- Closes the top of a painting robot's turret over the waist motor and the cable loom.
- Datum: waist axis, z = 0 on the turret's machined rim. The rim's outline joins four 175 mm radii centred at (25, 55), (−85, 55), (−85, −35) and (25, −35).
- Fourteen M6 threads, evenly spaced 8 mm inside that outline, half a step from the middle of the first corner. A gasket 1 mm thick when squeezed lies between.
- The motor, 130 mm square at (−125, 0), ends at z = 11; its plugs reach z = 41, and their cables loop up to z = 75 and out to (10, 133).
- The loom, an oval up to 44 mm wide and 36 mm high, arches with its middle at z = 73 from (0, 0) to (0, −118).
- The robot's lower arm passes over the cover when it leans back by its full 65°. Its underside is then at z = 84 over x = 97, at z = 131 over x = −14 and at z = 165 over x = −130.
- Inside: clean air at up to 0.11 bar. Outside: overspray, thinner and wiping.
- It turns with the robot and counts towards its mass.
- 300 a year.

The loom's top is at 73 + 18 = 91 mm, so a flat lid won't do. I make a smooth hump that tops out 138 mm above the rim, so that only the screw seats leave hollows where paint can collect. Its front slopes down under the lower arm, which passes about 11 mm above it when it leans right back.

Pressure lifts it with about 0.176 m² × 11 kPa = 1.9 kN, or 140 N a screw. Strength is therefore no issue, and the wall follows from casting: about 7 mm in A356. Sand casting suits this double curve at 300 a year; pressing dies would cost too much.

The flange stands 3 mm outside the turret's rim. It is 12 mm thick, so it stays flat between screws and presses the gasket evenly. Only its underside and the fourteen screw seats are milled. The seats are cut down through the hump's foot where it runs over them, and leave 10 mm under each head. Paint finishes the outside.

The part in build123d (millimetres):

```python
"""Turret cover. The origin is on the waist axis, 555 below the turret's rim."""

import functools
import math
from bisect import bisect
from collections import namedtuple
from itertools import accumulate
from build123d import *

FLIP = Rot(180, 0, 0)
ORIGIN = Location()
STOCK = 3
LAND = 18
GASKET = 1
DRAFT = math.tan(math.radians(1.2))
TURRET_RIM = 555
TURRET = [(25, 55, 175), (-85, 55, 175), (-85, -35, 175), (25, -35, 175)]
HUMP = [(563, -247, 181, -197, 213, 3), (600, -240, 120, -190, 204, 2.75), (638, -231, 48, -178, 188, 2.8), (670, -222, -14, -148, 166, 3.2), (687, -208, -52, -112, 144, 3.2), (693, -188, -80, -80, 118, 3.2)]
HUMP_ROOM = [(540, -241, 178, -191, 208, 3), (563, -239, 166, -189, 205, 3), (598, -233, 108, -183, 197, 2.75), (634, -224, 40, -171, 181, 2.8), (665, -215, -20, -142, 160, 3.2), (681, -203, -57, -108, 139, 3.2), (686, -186, -82, -78, 116, 3.2)]
THREADS = {3: (0.5, 3.4, 5.5, 2.5), 4: (0.7, 4.5, 7, 3), 5: (0.8, 5.5, 8.5, 4), 6: (1, 6.6, 10, 5), 8: (1.25, 9, 13, 6), 10: (1.5, 11, 16, 8), 12: (1.75, 13.5, 18, 10), 16: (2, 17.5, 24, 14), 20: (2.5, 22, 30, 17)}


def section(x, y0, y1, z0, z1, n, mid, slope):
    """The outline across X at x. n: 2 an ellipse, 6 nearly square; both halves lean in from mid by the draft."""
    y, half, halves = (y0 + y1) / 2, (y1 - y0) / 2, []
    for high, power in zip((z1 - mid, z0 - mid), n):
        lean = slope * abs(high)
        turns = [k * math.pi / 400 for k in range(401)]
        rise = [abs(math.sin(t)) ** (2 / power) if 0 < k < 400 else 0 for k, t in enumerate(turns)]
        fine = [Vector(x, y + (half - lean * r) * math.copysign(abs(math.cos(t)) ** (2 / power), math.cos(t)), mid + high * r) for t, r in zip(turns, rise)]
        run = [0, *accumulate((b - a).length for a, b in zip(fine, fine[1:]))]
        spots = [(bisect(run, s := run[-1] * k / 16) - 1, s) for k in range(1, 16)]
        points = [fine[0], *(fine[i] + (fine[i + 1] - fine[i]) * ((s - run[i]) / (run[i + 1] - run[i])) for i, s in spots), fine[-1]]
        ways = [Vector(0, -lean, way * high).normalized() * (run[-1] / 16) for way in (1, -1)]
        halves.append(Edge.make_spline(points, ways, parameters=list(range(17)), scale=False))
    return Wire(halves)


def even(rows, steps, count=20):
    """Rows of numbers at even steps, on curves that pass through the given ones and never overshoot them."""
    rates = [[(v - u) / h for u, v in zip(a, b)] for a, b, h in zip(rows, rows[1:], steps)]
    slopes = [rates[0], *([2 * p * q / (p + q) if p * q > 0 else 0 for p, q in zip(a, b)] for a, b in zip(rates, rates[1:])), rates[-1]]
    for i in range(count):
        s, k = i * sum(steps) / (count - 1), 0
        while k < len(steps) - 1 and s > steps[k]:
            s, k = s - steps[k], k + 1
        t, h = s / steps[k], steps[k]
        yield [(1 + 2 * t) * (1 - t) ** 2 * a + t * (1 - t) ** 2 * h * p + t * t * (3 - 2 * t) * b + t * t * (t - 1) * h * q for a, b, p, q in zip(rows[k], rows[k + 1], slopes[k], slopes[k + 1])]


UPRIGHT = Plane((0, 0, 0), x_dir=(0, 0, 1), z_dir=(0, 1, 0))  # rows become (z, x0, x1, y0, y1)


def body(rows, wall=0, upright=False):
    """A smooth solid through rows; with wall, the room inside it."""
    near = [(rows[max(k - 1, 0)], rows[min(k + 1, len(rows) - 1)]) for k in range(len(rows))]
    rows = [(r[0], *(r[i] + wall * math.hypot(1, (b[i] - a[i]) / (b[0] - a[0])) * (1 if i % 2 else -1) for i in range(1, 5)), *r[5:]) for r, (a, b) in zip(rows, near)]
    rows = [(*r[:5], *(r[5] if isinstance(r[5], tuple) else (r[5], r[5])), r[6] if len(r) > 6 else (r[3] + r[4]) / 2) for r in rows]
    steps = [math.hypot(b[0] - a[0], max(abs(v - u) for u, v in zip(a[1:5], b[1:5]))) for a, b in zip(rows, rows[1:])]
    return Solid.make_loft([(UPRIGHT if upright else Plane.XY) * section(*r[:5], r[5:7], r[7], 0 if upright else DRAFT) for r in even(rows, steps)])


def outline(circles, grow=0, z=0):
    """The closed wire round circles, set out by grow."""
    rounds = [(Vector(x, y, z), r + grow) for x, y, r in circles]
    if len(rounds) == 1:
        return Wire.make_circle(rounds[0][1], Plane(rounds[0][0]))
    normals, parts = [], []
    for (a, ra), (b, rb) in zip(rounds, rounds[1:] + rounds[:1]):
        normals.append((b - a).normalized().rotate(Axis.Z, -math.degrees(math.acos((ra - rb) / (b - a).length))))
    for k, (a, r) in enumerate(rounds):
        (b, rb), come, go = rounds[(k + 1) % len(rounds)], normals[k - 1], normals[k]
        swing = math.degrees(math.atan2(come.cross(go).Z, come.dot(go))) % math.copysign(360, r)
        parts += [Edge.make_three_point_arc(a + come * r, a + come.rotate(Axis.Z, swing / 2) * r, a + go * r), Edge.make_line(a + go * r, b + go * rb)]
    return Wire(parts)


def mound(circles, root, tip, grow=0, edge=0, slope=DRAFT, heel=0):
    """A drafted pad that has the outline at its tip and widens toward its root; edge rounds the tip, and heel the root."""
    with BuildPart() as pad:
        add(Solid.make_loft([outline(circles, grow + slope * abs(tip - root), root), outline(circles, grow, tip)], ruled=True))
        if edge:
            fillet(pad.edges().group_by(Axis.Z)[-1 if tip > root else 0], edge)
        if heel:
            fillet(pad.edges().group_by(Axis.Z)[0 if tip > root else -1], heel)
    return pad.part


def turned(*corners):
    """A solid of revolution about Z through corners (r, z); a third number is a radius there, or if negative a chamfer."""
    with BuildPart() as solid:
        with BuildSketch(Plane.XZ) as profile:
            add(Face(Wire.make_polygon([c[:2] for c in corners])))
            for r, z, size in (c for c in corners if len(c) == 3):
                corner = profile.vertices().sort_by_distance((r, z, 0))[0]
                fillet(corner, size) if size > 0 else chamfer(corner, -size)
        revolve(axis=Axis.Z)
    return solid.part


def level(z, up=True):
    return Pos(0, 0, z) if up else Pos(0, 0, z) * FLIP


def flipped(circles):
    """The same outline, seen from below."""
    return [(x, -y, r) for x, y, r in circles[::-1]]


def prism(circles, z0, z1, grow=0):
    return Solid.extrude(Face(outline(circles, grow, z0)), (0, 0, z1 - z0))


def rod(d, z0, z1, x=0, y=0):
    return Solid.make_cylinder(d / 2, abs(z1 - z0), Plane((x, y, min(z0, z1))))


def along_rim(circles, count, at=ORIGIN, inset=LAND / 2):
    line = outline(circles, -inset)
    first = line.edges()[0].length / 2 / line.length
    return [at * Pos(line.position_at((first + (k + 0.5) / count) % 1)) for k in range(count)]


Feature = namedtuple("Feature", "kind at size depth more")
MACHINED = []


def machine(kind, places, size, depth, cutter, **more):
    MACHINED.extend(Feature(kind, at, size, depth, more) for at in places)
    add([at * cutter for at in places], mode=Mode.SUBTRACT, clean=False)


def face_off(at, circles, height=STOCK + 1, grow=8):
    """Takes the stock off a face that stands free."""
    machine("face", [at], [(x, y, r + grow) for x, y, r in circles], height, prism(circles, 0, height, grow))


def point_of(d, angle=140):
    return d / 2 / math.tan(math.radians(angle / 2))


def drill(places, d, depth, countersink=0, in_jig=False):
    """A jig's drills have a point of 118 degrees; countersunk holes are always made in one."""
    mouth = [(countersink / 2, 0), (d / 2, (d - countersink) / 2)] if countersink else [(d / 2, 0)]
    point = point_of(d, 118 if countersink or in_jig else 140)
    machine("drill", places, d, depth, turned((0, 0), *mouth, (d / 2, -depth), (0, -depth - point)), countersink=countersink)


def spot_face(places, d, height):
    machine("sink", places, d, height, rod(d, 0, height))


class Bolts(namedtuple("Bolts", "m length grip places kind washer", defaults=["Screw", (0, 0, 0)])):
    """Screws of one size. Each place is the mouth of a tapped hole, with z toward the head. A washer is (bore, outside, thickness)."""

    def on(self, at):
        return self._replace(places=[at * p for p in self.places])

    @property
    def heads(self):
        return [p * Pos(0, 0, self.grip) for p in self.places]

    @property
    def deep(self):
        return self.length - self.grip - self.washer[2] + math.ceil(1.5 * THREADS[self.m][0])


def clear_for(bolts, sunk=0, from_behind=False):
    """Clearance holes, with a spot face or counterbore of that height."""
    _, hole, head, _ = THREADS[bolts.m]
    if sunk:
        spot_face(bolts.heads, max(math.ceil(head * 1.1), bolts.washer[1] + 1), sunk)
    drill([p * FLIP for p in bolts.places] if from_behind else bolts.heads, hole, bolts.grip + 0.5)


HUMP_BOLTS = Bolts(6, 20, 11, along_rim(TURRET, 14, level(TURRET_RIM), 8), "Painted screw")


@functools.cache
def hump_skin():
    with BuildPart() as skin:
        add(mound(TURRET, TURRET_RIM + GASKET - STOCK, TURRET_RIM + 13, grow=3, edge=3))
        add(body(HUMP, upright=True))
    return skin.part


def hump_room():
    return body(HUMP_ROOM, upright=True)


with BuildPart() as hump:
    add(hump_skin())
    add(hump_room(), mode=Mode.SUBTRACT)
    face_off(level(TURRET_RIM + GASKET, False), flipped(TURRET), grow=12)
    clear_for(HUMP_BOLTS, 30)

result = hump.part
```
